The first section of a demolition machine's arm pivots on a cross tube, 76 mm in diameter and 299 mm long. Near each end of that tube, a cheek must carry the load into a cross plate from which the rest of the arm rises. Design the cheek.

Datum is the pivot axis. The cross plate's near face is 50 mm up the arm, and the plate extends from 40 mm in front of the axis to 54 mm behind it. The turret's towers stand 300 mm apart inside and must not be touched. The turret's floor is 56 mm below the axis, while the arm swings from 38° to 128° above the horizontal.

One cheek takes up to 45 kN from the pivot, in any direction in its plane. It works outdoors, with shocks from a breaker. 300 a year.

All the load lies in the cheek's own plane, so a flat plate does the job. It is laser-cut from 20 mm S355 and welded to tube and cross plate.

Round the pivot the outline is an arc of 50 mm radius, which passes the turret's floor by 6 mm. From there two straight sides run to an 84 mm edge that meets the cross plate. The 76.4 mm hole slips over the tube.

Beside the hole 11.8 mm remains on each side. A pull of 45 kN along the arm gives 45,000 / (2 x 11.8 x 20) = 95 MPa there, with no help counted from the tube. A push across the arm bends the edge at the weld: 45 kN x 50 mm over 23,500 mm³ is 96 MPa. Both are well under the 345 MPa at which S355 of this thickness yields.

The model, in OpenSCAD:

```openscad
// Heel.

$fn = 192;

SLIP = 0.4;
TUBE_D = 76;
HEEL_T = 20;
HEEL_X = 50;
ARM1_BACK = 50;
HEEL_R = 50;
HEEL_FRONT = -34;
eps = 0.01;

module outline() {
    hull() {
        circle(r = HEEL_R);
        polygon([[0, 0], [HEEL_X, HEEL_FRONT], [HEEL_X, ARM1_BACK]]);
    }
}

difference() {
    linear_extrude(HEEL_T) outline();
    translate([0, 0, -eps]) cylinder(d = TUBE_D + SLIP, h = HEEL_T + 2 * eps);
}
```
